Front closure of a thruster pod: it carries the propeller shaft's bearing and keeps the sea out.

Datum: the mouth face of the pod's 50 mm body, z toward the propeller, mm.
- The mouth has a 45.2 seal bore 5 deep, of which the first 2 are a lead-in that opens to 46.7, then M44 × 1 down to z −12. O-ring 41.5 × 2.
- Shaft: 12 mm. Bearing 28 × 8 at z −8.5 to −0.5, held both ways against 540 N. A circlip on the shaft, 18.1 across, turns just in front of it.
- Shaft seals: 22 × 7 at z 5 to 12 and 26 × 8 at z 17 to 25, each with its heel supported at 3 MPa. A loose ring, 26 × 3, goes behind the outer one.
- A guard clamps round the 50 mm outside from z 0 to 21. On some pods its M5 screw crosses at z 10, 25.7 from the axis.
- Propeller hub: 24 across, from z 28.
- Sea water; 60 a year.

Bearing and seals must share one axis, so I turn the nose from 6061 bar and hard-anodise it against sea water.

From inside come a 27.986 mm bearing seat with a shoulder in front and a circlip groove behind. The groove's step has 63 mm², so 540 N gives under 9 MPa. A 24 mm recess lets the shaft's circlip turn freely.

Next is a 3 mm wall with a 12.5 mm hole. It backs the inner seal's heel to within 0.25 mm of the shaft, so the rubber can't be pushed through. The 22 mm bore then steps to 26 mm at z 14. The loose ring rests on that step and backs the outer seal.

The end tapers from 50 to 32 mm toward the hub and stops 2 mm short of it. A groove 6 mm wide, down to 46 mm diameter, clears the crossing clamp screw by 0.2 mm, which also stops that guard from sliding off.

CAD program (CadQuery, mm):

```python
"""Pod nose. The body's mouth face, z 0 in the brief, lies at z = CAN_L = 94 here."""

import cadquery as cq

LEAD_IN_L = 2
COLLAR_PLAY = 0.2
POD_D = 50
CAN_L = 94
NOSE_END = 120
CAP_THREAD = 44
CAP_L = 12
CAP_NECK = 42
CAP_SEAL_D = 45.2
CAP_SEAL_L = 5
CAP_Z = CAN_L - CAP_L
LARGE_BEARING = (12, 28, 8, 17.1)
NOSE_BEARING_Z = CAP_Z + 3.5
LIP_SEAL_D = 22
LIP_SEAL_Z = 99
OUTER_SEAL_D = 26
SUPPORT_Z = 108
SHAFT_HOLE = 12.5
NOSE_GROOVE_D, NOSE_GROOVE_Z, NOSE_GROOVE_W = 46, 104, 6  # on some pods the guard's clamp screw lies in it
BORE_CLIP = (29.4, 1.2, 2.9, 4.8)  # groove, t, width, lug
CLIP_PLAY = 0.1


def section(*points):
    """Half of a turned piece's section, as (diameter, z)."""
    return cq.Workplane("XZ").polyline([(d / 2, z) for d, z in points]).close()


def groove(floor, start, width):
    return section((floor, start), (floor + 10, start), (floor + 10, start + width), (floor, start + width))


def pod_plug():
    """The outline of the M44 x 1 plug that enters the can, from its tip to the pod's outside."""
    seal, collar = CAN_L - CAP_SEAL_L, CAP_SEAL_D - COLLAR_PLAY
    return [(CAP_THREAD - 1.6, CAP_Z), (CAP_THREAD, CAP_Z + 0.8), (CAP_THREAD, seal), (CAP_NECK, seal), (CAP_NECK, CAN_L - LEAD_IN_L), (collar, CAN_L - LEAD_IN_L),
            (collar, CAN_L), (POD_D - 1, CAN_L), (POD_D, CAN_L + 0.5)]


CLIP_ROOM = 2.5


def make_pod_nose():
    seat, shoulder = LARGE_BEARING[1] - 0.014, NOSE_BEARING_Z + LARGE_BEARING[2]  # N7
    clip_groove, clip_t = BORE_CLIP[:2]
    slot = NOSE_BEARING_Z - clip_t - CLIP_PLAY
    nose = section(
        *pod_plug(), (POD_D, NOSE_END - 5), (OUTER_SEAL_D + 6, NOSE_END), (OUTER_SEAL_D + 1, NOSE_END), (OUTER_SEAL_D, NOSE_END - 1),
        (OUTER_SEAL_D, SUPPORT_Z), (LIP_SEAL_D + 0.8, SUPPORT_Z), (LIP_SEAL_D, SUPPORT_Z - 1), (LIP_SEAL_D, LIP_SEAL_Z), (SHAFT_HOLE, LIP_SEAL_Z),
        (SHAFT_HOLE, shoulder + CLIP_ROOM), (seat - 4, shoulder + CLIP_ROOM), (seat - 4, shoulder), (seat, shoulder),
        (seat, NOSE_BEARING_Z), (clip_groove, NOSE_BEARING_Z), (clip_groove, slot), (seat, slot), (seat, CAP_Z + 0.5), (seat + 1, CAP_Z),
    ).revolve(360, (0, 0, 0), (0, 1, 0))
    clamp_groove = groove(NOSE_GROOVE_D, NOSE_GROOVE_Z - NOSE_GROOVE_W / 2, NOSE_GROOVE_W).revolve(360, (0, 0, 0), (0, 1, 0))
    return nose.cut(clamp_groove)


result = make_pod_nose()
```
